Dry housing for two drive motors, a pump motor and the main board of a pool robot, to 5 m depth (0.049 N/mm²). 30,000 a year.

x from the centre plane, y rearward, z up from the ground; mm.

- Stands on the chassis floor at z 27; 4.2 screws come up at (±60, −127.5) and (±60, −78.5).
- A brush tunnel fills the space ahead of y −148 below z 83. Free room: x ±124, y −207 to −55.7.
- Cover: closes at z 114 on a 3 mm cord seal. From it hangs the pump motor, 57 across, 56 long, at (0, −103).
- Drive motors: 42 across, axis along x at y −106.4, z 60.1, faces at x ±97, four M3 on a 35 circle.
- Their heat plates seal from outside at x ±102: spigot 28, O-ring 40 × 2.
- Board 176 × 46, centred at (0, −163), underside z 98, screws at ±83, ±18 from its middle.

Depth sets the walls. The rear wall is about 87 mm high; as a clamped plate 3 mm thick it sees 0.5 × 0.049 × 87² / 9 = 21 MPa. PP with 30% glass carries that, takes up hardly any water and resists chlorine.

The box steps up to z 90 at the front, so the board lies over the brush tunnel and the motors stand behind it. A flange 15 mm wide holds the cord in a groove 2.3 mm deep, a squeeze of 23%, with 20 screws 34 mm apart along each side.

The side walls lean 0.55° for the mould, but motors and O-rings need square faces. Pads inside give a true face at x ±97, and raised faces outside at x ±102; slides form the outer ones with their holes. Bosses on the floor take the four foot screws in blind holes, so no water gets in there. Inside corners have a radius of 1.5 mm, since pressure bends the walls there.

CAD program (FreeCAD, mm):

```python
"""Motor box."""

import math
import FreeCAD as App
import Part
from FreeCAD import Vector

TUB_WALL = 3
DRAFT = 1
FINE = 0.6  # draft of bosses
TUB_CORNER = TUB_WALL / 2
PLAY = 0.3  # on the diameter of the holes for the heat plates' spigots
BIG, MID, SMALL = 4.2, 3.5, 2.9  # A4 screws for plastics
PILOT = {BIG: 3.3, MID: 2.8, SMALL: 2.3}
BOSS = {BIG: 9, MID: 7.6, SMALL: 6.6}
SIDES = (1, -1)
PITCH = 10.85  # of the teeth inside the track
FRONT_TEETH = 37
BACK = 3.9
FIN = 5.5
FRONT_R = PITCH * FRONT_TEETH / (2 * math.pi)
FRONT = (-151, FRONT_R + BACK + FIN)
MODULE = 1.5
SUN_TEETH = 45
PINION_TEETH = 17
SUN_REACH = MODULE * (SUN_TEETH + PINION_TEETH) / 2
MOTOR_ANGLE = -16.5
FLOOR_Z = 24
FLOOR_TOP = FLOOR_Z + TUB_WALL
BOX_X, BOX_Y, BOX_Z = 98.7, (-189, -135, -71), (FLOOR_TOP, 90, 114)  # inside at the rim; floor, step, rim
BOX_FEET = [(60, -127.5), (60, -78.5)]
FLANGE, FLANGE_THICK, SEAL_CORD, SEAL_OUT, SCREW_OUT, SCREW_PITCH = 15, 4, 3, 3.6, 10.5, 34
GEARMOTOR_X = (33, 97)
GEARMOTOR_PCD = 35
DRIVE_SPIGOT = 28
DRIVE_RING = (40, 2)
SQUEEZED = 0.77
MAIN_BOARD_AT = (0, -163, 98)
MAIN_BOARD_SCREWS = [(x, y) for x in (-83, 83) for y in (-18, 18)]
BOARD_PILOT = 8.6


def lean(height, draft=DRAFT):
    return abs(height) * math.tan(math.radians(draft))


def polar(r, angle, at=(0, 0)):
    return at[0] + r * math.cos(math.radians(angle)), at[1] + r * math.sin(math.radians(angle))


def paired(places):
    return [(s * x, y) for x, y in places for s in SIDES]


def both(*shapes):
    return [*shapes, *(s.mirror(Vector(0, 0, 0), Vector(1, 0, 0)) for s in shapes)]


def span(x0, x1, y0, y1, r=0):
    return [(x0, y0, r), (x1, y0, r), (x1, y1, r), (x0, y1, r)]


def outline(corners, z=0, inset=0):
    """A closed outline through corners (x, y, radius), listed anticlockwise, moved inward by inset."""
    points, turns = [Vector(c[0], c[1], z) for c in corners], []
    for k, corner in enumerate(corners):
        a = (points[k] - points[k - 1]).normalize()
        b = (points[(k + 1) % len(points)] - points[k]).normalize()
        way = math.copysign(1, a.cross(b).z)
        inward = Vector(0, 0, 1).cross(a + b) * (1 / (1 + a.dot(b)))
        tip = points[k] + inward * inset
        if len(corner) > 2 and corner[2]:
            r = corner[2] - way * inset
            reach = r * abs(a.cross(b).z) / (1 + a.dot(b))
            centre = tip + inward * (way * r)
            turns.append((tip - a * reach, centre + (tip - centre).normalize() * r, tip + b * reach))
        else:
            turns.append((tip,))
    edges = []
    for before, turn in zip(turns[-1:] + turns[:-1], turns):
        edges.append(Part.makeLine(before[-1], turn[0]))
        if len(turn) > 1:
            edges.append(Part.Arc(*turn).toShape())
    return Part.Wire(edges)


def prism(corners, z0, z1, draft=DRAFT, inset=0):
    """An outline at z0, drawn to z1, narrowing by its draft."""
    if not draft:
        return Part.Face(outline(corners, z0, inset)).extrude(Vector(0, 0, z1 - z0))
    return Part.makeLoft([outline(corners, z0, inset), outline(corners, z1, inset + lean(z1 - z0, draft))], True, True)


def block(x0, x1, y0, y1, z0, z1):
    return Part.makeBox(x1 - x0, abs(y1 - y0), z1 - z0, Vector(x0, min(y0, y1), z0))


def boss(screw, root, tip, at):
    """A round boss, narrowing from its root toward its tip."""
    r, slope = BOSS[screw] / 2, lean(tip - root, FINE)
    way = math.copysign(1, tip - root)
    return Part.makeCone(r + slope / 2, r - slope / 2, abs(tip - root), Vector(at[0], at[1], root), Vector(0, 0, way))


def eased(room, r, z):
    """A room with its edges at z rounded, so that it leaves round inside corners."""
    return room.makeFillet(r, [e for e in room.Edges if abs(e.CenterOfMass.z - z) < 0.01])


def pilot(screw, mouth, floor, at=(0, 0)):
    """The hole that a screw forms its thread in, with a lead-in."""
    d, way = PILOT[screw] + 0.1, math.copysign(1, floor - mouth)
    down = Vector(0, 0, way)
    lead_in = Part.makeCone((d + 1.1) / 2, d / 2, 0.7, Vector(at[0], at[1], mouth - way * 0.1), down)
    hole = Part.makeCone(d / 2, d / 2 - lean(floor - mouth, 0.52), abs(floor - mouth) - 0.6, Vector(at[0], at[1], mouth + way * 0.6), down)
    return lead_in.fuse(hole)


MOTOR = polar(SUN_REACH, MOTOR_ANGLE, FRONT)


def box_plan(front=BOX_Y[0]):
    return span(-BOX_X, BOX_X, front, BOX_Y[2], 8)


def shelf_plan():
    """The shallow front of the box, ending square within the deep part."""
    back = (BOX_Y[1] + BOX_Y[2]) / 2
    return [(-BOX_X, BOX_Y[0], 8), (BOX_X, BOX_Y[0], 8), (BOX_X, back), (-BOX_X, back)]


def screw_row(count, middle=0):
    """Places along a sealed flange, close enough to keep its cord squeezed."""
    return [middle + SCREW_PITCH * (k - (count - 1) / 2) for k in range(count)]


def box_screws():
    sides = [(x, y) for x in screw_row(6) for y in (BOX_Y[0] - SCREW_OUT, BOX_Y[2] + SCREW_OUT)]
    return sides + paired([(BOX_X + SCREW_OUT, y) for y in screw_row(4, (BOX_Y[0] + BOX_Y[2]) / 2)])


def bolt_circle(pcd, at=(0, 0)):
    return [polar(pcd / 2, 45 + 90 * k, at) for k in range(4)]


def seal_groove(plan, z):
    depth = SQUEEZED * SEAL_CORD
    return prism(plan, z - depth, z, 0, -SEAL_OUT - 1.9).cut(prism(plan, z - depth, z, 0, 1.9 - SEAL_OUT))


def side_bore(d, at):
    """A hole along x through the side wall, at (y, z)."""
    return Part.makeCylinder(d / 2, BOX_FACE_X + 4 - BOX_X, Vector(BOX_X - 3, at[0], at[1]), Vector(1, 0, 0))


BOX_FACE_X = BOX_X + TUB_WALL + 0.3
PAD_R = DRIVE_RING[0] / 2 + 3  # the face that a drive plate seals on

floor, step, rim = BOX_Z
board = [(MAIN_BOARD_AT[0] + x, MAIN_BOARD_AT[1] + y) for x, y in MAIN_BOARD_SCREWS]
pad = block(BOX_X, BOX_FACE_X, MOTOR[0] - PAD_R, MOTOR[0] + PAD_R, MOTOR[1] - PAD_R, MOTOR[1] + PAD_R + 1)
rise = prism(span(BOX_X - 1, BOX_FACE_X, MOTOR[0] - PAD_R, MOTOR[0] + PAD_R), MOTOR[1] + PAD_R + 1, rim - FLANGE_THICK, -0.55)


def wall(z):
    return BOX_Y[1] - TUB_WALL + lean(rim - z, 0.55)


deep = prism(box_plan(BOX_Y[1]), rim, floor, 0.55, -TUB_WALL)
shelf = prism(shelf_plan(), rim, step, 0.55, -TUB_WALL)
flange = prism(box_plan(), rim, rim - FLANGE_THICK, DRAFT, -FLANGE)
box = deep.multiFuse([shelf, flange]).removeSplitter()

# where the walls meet the underside of the flange
under_flange = [
    e for e in box.Edges
    if abs(e.CenterOfMass.z - (rim - FLANGE_THICK)) < 0.01
    and abs(e.CenterOfMass.x) < BOX_X + TUB_WALL
    and BOX_Y[0] - TUB_WALL < e.CenterOfMass.y < BOX_Y[2] + TUB_WALL
]
box = box.makeFillet(TUB_CORNER, under_flange)

# fillet under the step, drawn in (y, z) and turned to run along x
step_fillet = prism([(wall(step) - 3, step + 1), (wall(step) - 3, step), (wall(step), step, TUB_CORNER), (wall(step - 3), step - 3), (wall(step) + 1, step - 3), (wall(step) + 1, step + 1)], 8 - BOX_X, BOX_X - 8, 0)
step_fillet = step_fillet.rotated(Vector(0, 0, 0), Vector(1, 1, 1), 120)
box = box.fuse(step_fillet).removeSplitter()

box = box.multiFuse([*both(pad, rise), *(boss(MID, rim - FLANGE_THICK, rim - 13, at) for at in box_screws())]).removeSplitter()

rooms = [eased(prism(plan, rim, z, 0.55), TUB_CORNER, z) for plan, z in ((box_plan(BOX_Y[1]), floor + TUB_WALL), (shelf_plan(), step + TUB_WALL))]
for room in rooms:
    box = box.cut(room)
box = box.cut(seal_groove(box_plan(), rim)).removeSplitter()

pads = [block(GEARMOTOR_X[1], BOX_X + 1, MOTOR[0] + s * 9.5, MOTOR[0] + s * 16.5, floor + 2, MOTOR[1] + 16.5) for s in SIDES]
box = box.multiFuse(both(*pads)).removeSplitter()  # square to the axle, for the gearmotor's face

bosses = [boss(BIG, floor + 2, floor + 14, at) for at in paired(BOX_FEET)]
bosses += [boss(SMALL, step + 2, end, at) for at in board for end in (MAIN_BOARD_AT[2], step - 2.6)]
box = box.multiFuse(bosses).removeSplitter()

holes = [pilot(BIG, floor, floor + 11.8, at) for at in paired(BOX_FEET)]
holes += [pilot(SMALL, MAIN_BOARD_AT[2], MAIN_BOARD_AT[2] - BOARD_PILOT, at) for at in board]
holes += [pilot(MID, rim, rim - 13, at) for at in box_screws()]
holes += both(side_bore(DRIVE_SPIGOT + PLAY, MOTOR), *(side_bore(3.2, at) for at in bolt_circle(GEARMOTOR_PCD, MOTOR)))
box = box.cut(holes).removeSplitter()

result = box
Part.show(result)
```
